The slewing gearbox of a coil turnstile hangs under the base's top plate, its pinion reaching up into a toothed ring. This part carries the gearbox and lets the backlash be set.

Origin on the gearbox axis, x toward the ring's teeth.
- Above: a milled recess, 276 along x by 380.2 across and 3 deep, corner radius 35, with a 200 hole for the pinion. Four M20 threads at x ± 70, y ± 160.
- Below: gearbox spigot 190; ten M12 × 40 screws on a 230 circle, the first at 18°, through a 20 mm flange.
- Adjustment: 1 mm each way along x, none across. Two M12 jack screws, in blocks under the top plate, bear on the part's edge away from the teeth, at y ± 120 and 15 below the top plate's underside.
- Peak tooth force: 30 kN along y and 10.9 kN along x, about 98 above the part.
- 10 a year.

The adjustment runs along x and the large tooth force along y, so I let the part slide one way and key it the other. It is S355 plate, 270 × 390 × 28, flame cut and stress relieved, then milled: first the tongue with its top, then, clamped on that top, the gearbox's face and bore in one set-up, so that the pinion stands square.

A step along each of the two shorter edges leaves a tongue 380 wide and 4 high. It fits the recess with 0.1 each side and seats before the shoulders touch. Its flank, 190 long and 3 deep in the recess, backs up the friction of the bolts.

The four bolt holes are 22, which gives the M20s their 1 mm each way. Moving 1 mm changes the backlash by 2 × tan 20° = 0.7. The corners are cut off by 45 to clear the recess's radii. In 28 of thickness the gearbox screws get 20 of thread.

The part in build123d (millimetres):

```python
"""Drive plate. Carries the gearbox. It has 1 of play each way on its bolts; two jack screws push it along its tongue, into mesh, to set the backlash."""

from build123d import *

CORNERS = [(1, -1), (1, 1), (-1, 1), (-1, -1)]
GEARBOX_SPIGOT = 190
GEARBOX_PCD = 230
GEARBOX_BOLTS = 10
DRIVE_PLATE, DRIVE_CORNER, DRIVE_BOLTS = (270, 390, 28), 45, (140, 320)
TONGUE_W = 380
TONGUE_H = 4
THREAD = {4: (0.7, 4.5), 5: (0.8, 5.5), 6: (1, 6.6), 8: (1.25, 9), 10: (1.5, 11), 12: (1.75, 13.5), 16: (2, 17.5), 20: (2.5, 22), 24: (3, 26), 30: (3.5, 33)}
DOWN = (Align.CENTER, Align.CENTER, Align.MAX)


def turned(angle):
    return Rot(0, 0, angle)


def circle_of(pcd, count, start=0):
    return [turned(start + k * 360 / count) * Pos(pcd / 2, 0) for k in range(count)]


def corners_of(x, y):
    return [Pos(i * x / 2, j * y / 2) for i, j in CORNERS]


def pair(x=0, y=0):
    return [Pos(s * x / 2, s * y / 2) for s in (-1, 1)]


GEARBOX_HOLES = circle_of(GEARBOX_PCD, GEARBOX_BOLTS, 180 / GEARBOX_BOLTS)

length, width, thickness = DRIVE_PLATE
with BuildPart() as plate:
    with BuildSketch() as outline:
        Rectangle(length, width)
        chamfer(outline.vertices(), DRIVE_CORNER)
    extrude(amount=thickness)
    with Locations((0, 0, thickness)), Locations(*pair(y=width)):
        Box(length, width - TONGUE_W, TONGUE_H, align=DOWN, mode=Mode.SUBTRACT)
    Hole(GEARBOX_SPIGOT / 2)
    with Locations(*GEARBOX_HOLES):
        Hole(12 / 2)
    with Locations(*corners_of(*DRIVE_BOLTS)):
        Hole(THREAD[20][1] / 2)

result = plate.part
```
